Wanted for outdoor work, 8,000 a year: the entering half of a chest buckle, on the wearer's left, which clicks into its socket and comes free when thumb and finger squeeze it from above and below. The socket's pocket, measured from the joint plane, is 36.6 mm high and 8.1 mm thick at the mouth, narrows by 0.6° a side and is 37 mm deep; windows 16 mm long open its top and bottom edges, starting at holding faces 18 mm in that are undercut by 12°. Two straps of 25 × 1.5 mm webbing pull on the plug, a sewn one at 66° above level with 280 N and one at 47° below level with 350 N that is adjusted by its tail, and the latch carries their 353 N sideways pull.

Two prongs do the latching, so the material must spring back thousands of times; acetal does, and it moulds well. The straps' joint pull passes 4.9 mm below the plug's middle, and the barbs bear 18.8 mm above and below that middle, so the lower prong carries 353 × (18.8 + 4.9) / 37.6 = 222 N and the upper one 131 N. At the lower one's 2.5 mm root, 7.5 mm thick, that is 12 MPa in plain tension. The root also bends: its barb bears 2.15 mm outside the root's middle and 16.7 mm along from it, and the undercut pushes the barb outward with 222 × tan 12° = 47 N. That makes 47 × 16.7 − 222 × 2.15 = 308 N mm, or 39 MPa, and 51 MPa in all without friction. Acetal yields at about 65 MPa, so the prong holds a short pull with little to spare, but would creep under a lasting one.

The barbs stand 1.4 mm beyond the pocket's side at the holding faces, with a long lead-in so that they bend in by themselves. Their rear faces copy the 12° undercut and sit 0.3 mm past the socket's, which lets them snap out fully. In thickness the prongs taper with the pocket, and so keep 0.3 mm of play on each face to their tips. A 3.6 mm tongue between them helps to keep the plug from tilting front to back; up and down, only the prongs guide it.

The wing has a smooth bar for the sewn strap and a toothed bar and lip for the adjustable one, each square to its pull. The adjustable strap climbs at 45° and pinches its own tail. Parting through the bars' axes needs no slide, since the prongs lie in the same plane as the wing.

CAD program (CadQuery, mm):

```python
"""Chest plug. x runs to the wearer's left from the closed buckle's middle, y up and z forward. The joint plane is at x = 18.7, and the middle of the pocket's thickness at z = 9.25."""

import math
import cadquery as cq

WEB = 1.5  # thickness of all webbing
STRAP = 25
SLOT_PLAY = 2  # a slot is so much wider than its webbing
LAP_GAP = 0.1  # between two layers of a sewn loop
DRAFT = 1
WALL = 2
BAR, KEEL = 5.5, 3  # diameter of a strap bar; a keel inside the loop deepens it by so much along the pull
WRAP = BAR / 2 + WEB / 2 + 0.05  # radius of the webbing's middle round a bar
WRAP_LEAN, LOCK_LEAN = 45, 40  # a strap comes back from its bar at this angle: in a sewn loop, and in a lock
CLIMB = 45  # a strap climbs at this angle from a lock's lip to its bar, so that its pull pinches its tail on the lip
LIP = 3.2
LIP_LEVEL = 2 * WEB + LAP_GAP + LIP / 2  # its axis: tail and loaded webbing lie under it
BITE, BITE_TURNS = 0.4, (-30, 0, 30)  # sharp teeth along bar and lip stand so far proud, and sink into the webbing
LOCK_FOOT, LOCK_TOP, LOCK_WALL = 6.5, 15, 2
CHEST_HALF, CHEST_WIDTH, CHEST_BACK = 19, 41, LOCK_TOP - 11.5  # the socket's body
CHEST_WING = [(CHEST_HALF, -20.5), (22, -20.5), (33.5, -33, 1.5), (60, -8, 1.5), (50, 14.5, 2), (60, 10.5, 6), (68, 27.5, 5), (33.5, 43, 5), (24, 20.5, 2), (CHEST_HALF, 20.5)]
CHEST_HOLLOW = [(27.5, 19, 0.6), (40.5, 18, 5), (46.5, 7, 4), (46.5, 4, 1), (54.5, -4, 0.6), (48, 10.5, 3), (48.5, 14, 2), (54, 15, 0.6), (30.5, 26, 0.6)]  # in the wing's back
CHEST_CORES, CHEST_CORE = [(22, -16.5), (22, 17), (26, -22), (56, -6), (34.3, 38), (63.5, 25)], 2.2  # in its back, where bars and frame meet
CHEST_CHEEK = 2.5  # two cheeks in its back carry the ends of the lip
CHEST_WINDOW = [(23, -14, 1.2), (44, 6, 3), (39, 15, 3), (23, 16, 3)]
EYE_BAR_AT, EYE_TURN, EYE_SLOT = (49, 31.5), 66, 10  # the shoulder strap's bar, and the way the strap leaves it
LADDER_BAR_AT, LADDER_TURN, LADDER_WINDOW = (38.5, -11), -47, (-5.3, 8.5)
CHEST_LATCH = (18, 16)
LATCH_FACE, LATCH_SIDE, BARB, PRONG, PRONG_NECK, LATCH_PLAY = 1.7, 2.2, 1.3, 2.5, 3.8, 0.3  # a prong thickens from its root to its barb
LATCH_DRAFT = 0.6  # of the socket's pocket; the prongs taper with it, and keep their play to their tips
BARB_HOOK = 12  # barb and seat are undercut by this angle, so that a pull draws the barb outward


def rim(corners, inset=0):
    """The lines and arcs round corners (x, y, radius), drawn in by inset."""
    points = [cq.Vector(*corner[:2]) for corner in corners]
    way = math.copysign(1, sum(a.cross(b).z for a, b in zip(points, points[1:] + points[:1])))
    sides = [(b - a).normalized() for a, b in zip(points, points[1:] + points[:1])]
    inward = [cq.Vector(-side.y, side.x) * way for side in sides]
    turns = []
    for k, (point, corner) in enumerate(zip(points, corners)):
        turn = math.atan2(sides[k - 1].cross(sides[k]).z, sides[k - 1].dot(sides[k]))
        point = point + (inward[k - 1] + inward[k]) * (inset / (1 + math.cos(turn)))
        radius = max(corner[2] - inset * way * math.copysign(1, turn), 0) if any(corner[2:]) else 0
        reach = radius * math.tan(abs(turn) / 2)
        turns.append((point - sides[k - 1] * reach, point + sides[k] * reach))
    edges = []
    for k, (start, end) in enumerate(turns):
        if (end - start).Length > 1e-6:
            edges.append(cq.Edge.makeTangentArc(start, sides[k - 1], end))
        edges.append(cq.Edge.makeLine(end, turns[(k + 1) % len(turns)][0]))
    return cq.Wire.assembleEdges(edges)


def pattern(corners, z=0):
    """A workplane at a height, with the outline round corners ready to extrude."""
    return cq.Workplane("XY", origin=(0, 0, z)).add(rim(corners).moved(cq.Location((0, 0, z)))).toPending()


def drafted(corners, start, end, draft=DRAFT, place=cq.Location()):
    """A block that has its full outline at one height, and is drawn in by its draft towards another."""
    inset = abs(end - start) * math.tan(math.radians(draft))
    first = rim(corners).moved(place * cq.Location((0, 0, start)))
    last = rim(corners, inset).moved(place * cq.Location((0, 0, end)))
    return cq.Workplane(obj=cq.Solid.makeLoft([first, last], True))


def field(x0, x1, y0, y1, radius=1):
    """The corners of a rectangle with round corners."""
    return [(x0, y0, radius), (x1, y0, radius), (x1, y1, radius), (x0, y1, radius)]


def dive(radius, lean, drop, ease):
    """The straight run by which a strap that leaves a loop at an angle comes down to a level that lies drop below the loop's axis."""
    return (radius * math.cos(math.radians(lean)) - ease * (1 - math.cos(math.radians(lean))) + drop) / math.sin(math.radians(lean))


def loop_length(radius, lean, ease):
    """From a loop's bar to where its two layers meet."""
    return (radius + ease) * math.sin(math.radians(lean)) + dive(radius, lean, radius - WEB - LAP_GAP, ease) * math.cos(math.radians(lean))


def raised_loop(climb, lean, ease):
    """A doubled strap climbs to a bar, goes round it and comes back on top: how far on and how high that bar lies."""
    outer, length = ease + WEB + LAP_GAP, loop_length(WRAP, lean, ease)
    cos, sin = polar(1, climb)
    return length * cos - (WRAP - outer) * sin, WEB / 2 + outer + length * sin + (WRAP - outer) * cos


def polar(radius, angle):
    return radius * math.cos(math.radians(angle)), radius * math.sin(math.radians(angle))


LIP_AHEAD, BAR_LEVEL = raised_loop(CLIMB, LOCK_LEAN, (LIP + WEB) / 2)  # a lock's lip lies so far ahead of its bar
EYE = cq.Location((*EYE_BAR_AT, 0), (0, 0, 1), EYE_TURN)  # on the chest buckle's left wing
LADDER = cq.Location((*LADDER_BAR_AT, 0), (0, 0, 1), LADDER_TURN)
UPRIGHT = cq.Location((0, 0, 0), (1, 0, 0), 90)  # bars are drawn in x and y, and stand in x and z


def keeled(centre, first, last, depth, length):
    """A bar whose keel follows its tangents at two angles, and ends so far beyond the round."""
    middle, half = (first + last) / 2, (last - first) / 2
    tip = BAR / 2 + depth
    reach = (BAR / 2 - tip * math.cos(math.radians(half))) / math.sin(math.radians(half))
    return (
        cq.Workplane("XY")
        .moveTo(*polar(BAR / 2, -half))
        .lineTo(tip, -reach)
        .lineTo(tip, reach)
        .lineTo(*polar(BAR / 2, half))
        .threePointArc((-BAR / 2, 0), polar(BAR / 2, -half))
        .close()
        .extrude(length / 2, both=True)
        .edges("|Z and >X")
        .fillet(0.5)
        .rotate((0, 0, 0), (0, 0, 1), middle)
        .translate((*centre, 0))
    )


def gripping_bars(length, nose):
    """A lock's toothed bar, at x = 0, and the toothed lip between it and the nose."""
    bar, lip = (0, BAR_LEVEL), (LIP_AHEAD, LIP_LEVEL)
    bars = keeled(bar, -90 - CLIMB, -DRAFT, KEEL, length).union(
        cq.Workplane("XY")
        .moveTo(LIP_AHEAD - LIP / 2, LIP_LEVEL)
        .threePointArc((LIP_AHEAD, LIP_LEVEL - LIP / 2), (LIP_AHEAD + LIP / 2, LIP_LEVEL))
        .lineTo(LIP_AHEAD + LIP / 2, BAR_LEVEL - WALL)
        .lineTo(nose, BAR_LEVEL - WALL)
        .lineTo(nose, BAR_LEVEL)
        .lineTo(LIP_AHEAD - LIP / 2, BAR_LEVEL)
        .close()
        .extrude(length / 2, both=True)
    )
    # pointed teeth on the top (90) of the bar and the bottom (-90) of the lip
    for centre, d, way in ((bar, BAR, 90), (lip, LIP, -90)):
        tooth = (
            cq.Workplane("XY")
            .polyline([(d / 2 + BITE, 0), (d / 2 - BITE, 1.5 * BITE), (d / 2 - BITE, -1.5 * BITE)])
            .close()
            .extrude(length / 2, both=True)
        )
        for turn in BITE_TURNS:
            bars = bars.union(tooth.rotate((0, 0, 0), (0, 0, 1), way + turn).translate((*centre, 0)))
    return bars


def barb_seat(width, mouth, y):
    """The point of a finger bay's undercut end that lies at y."""
    return (y - width / 2 + LATCH_SIDE) * math.tan(math.radians(BARB_HOOK)) - mouth, y


def prongs(width, thick, latch, draft=LATCH_DRAFT):
    """Two barbed prongs with a long lead-in, and the tongue that guides them."""
    (mouth, bay), arm = latch, width / 2 - LATCH_SIDE - LATCH_PLAY - 0.1
    barb, tip = arm + LATCH_PLAY + BARB, 1 - mouth - bay
    half = lambda x: thick / 2 - LATCH_FACE - LATCH_PLAY + x * math.tan(math.radians(draft))
    prong = pattern([(2, arm - PRONG - 1.5), (2, arm), *[barb_seat(width, mouth + LATCH_PLAY, y) for y in (arm, barb)], (-mouth - 0.45 * bay, barb, 8), (tip, arm - 2.5, 0.6),
                     (tip, arm - 4.3, 0.6), (-mouth - 0.4 * bay, arm - PRONG, 8), (1 - mouth, arm - PRONG_NECK, 10), (-1.5, arm - PRONG, 3)]).extrude(thick / 2, both=True)
    tongue = pattern(field(tip + 2, 2, -1.8, 1.8, 1.5)).extrude(thick / 2, both=True)
    taper = (
        cq.Workplane("XZ")
        .polyline([(tip, -half(tip)), (2, -half(2)), (2, half(2)), (tip, half(tip))])
        .close()
        .extrude(width, both=True)
    )
    return prong.union(prong.mirror("XZ")).union(tongue).intersect(taper)


def chest_wing():
    """The chest buckle's left wing: an eye for the shoulder strap and a ladder lock for the strap below."""
    slot = (STRAP + SLOT_PLAY) / 2
    wing = pattern(CHEST_WING, BAR_LEVEL).extrude(LOCK_TOP - BAR_LEVEL, taper=DRAFT)
    wing = wing.union(drafted(CHEST_WING, BAR_LEVEL, LOCK_FOOT))

    openings = [
        (CHEST_WINDOW, cq.Location()),
        (field(-EYE_SLOT, 12, -slot - 0.1, slot + 0.1, 2), EYE),
        (field(*LADDER_WINDOW, -slot - 0.1, slot + 0.1), LADDER),
    ]
    for corners, place in openings:
        wing = wing.cut(drafted(corners, BAR_LEVEL, LOCK_TOP, -DRAFT, place))
    for corners, place in openings + [(field(0, 20, -slot - 0.1, slot + 0.1, 0), LADDER)]:
        wing = wing.cut(drafted(corners, BAR_LEVEL, 0, -DRAFT, place))
    wing = wing.cut(pattern(CHEST_HOLLOW, LOCK_FOOT).extrude(LOCK_TOP - WALL - LOCK_FOOT, taper=DRAFT))

    for y in (slot + 0.2, -slot - 0.2 - CHEST_CHEEK):
        cheek = field(-BAR, LADDER_WINDOW[1] + LOCK_WALL, y, y + CHEST_CHEEK, 0.5)
        wing = wing.union(drafted(cheek, LOCK_FOOT, LIP_LEVEL - LIP / 2 - BITE, DRAFT, LADDER))

    eye_bar = keeled((0, BAR_LEVEL), -WRAP_LEAN, WRAP_LEAN, KEEL / 4, 2 * slot + LOCK_WALL)
    wing = wing.union(cq.Workplane(obj=eye_bar.val().moved(EYE * UPRIGHT)))
    ladder_bars = gripping_bars(2 * slot + LOCK_WALL, LADDER_WINDOW[1] + LOCK_WALL)
    wing = wing.union(cq.Workplane(obj=ladder_bars.val().moved(LADDER * UPRIGHT)))

    cores = cq.Workplane("XY").pushPoints(CHEST_CORES).circle(CHEST_CORE / 2).extrude(LOCK_TOP - WALL, taper=DRAFT)
    return wing.cut(cores)


CHEST_JOINT = (CHEST_HALF - LATCH_PLAY, 0, (LOCK_TOP + CHEST_BACK) / 2)

plug = chest_wing().union(prongs(CHEST_WIDTH, LOCK_TOP - CHEST_BACK, CHEST_LATCH).translate(CHEST_JOINT))

result = plug
```
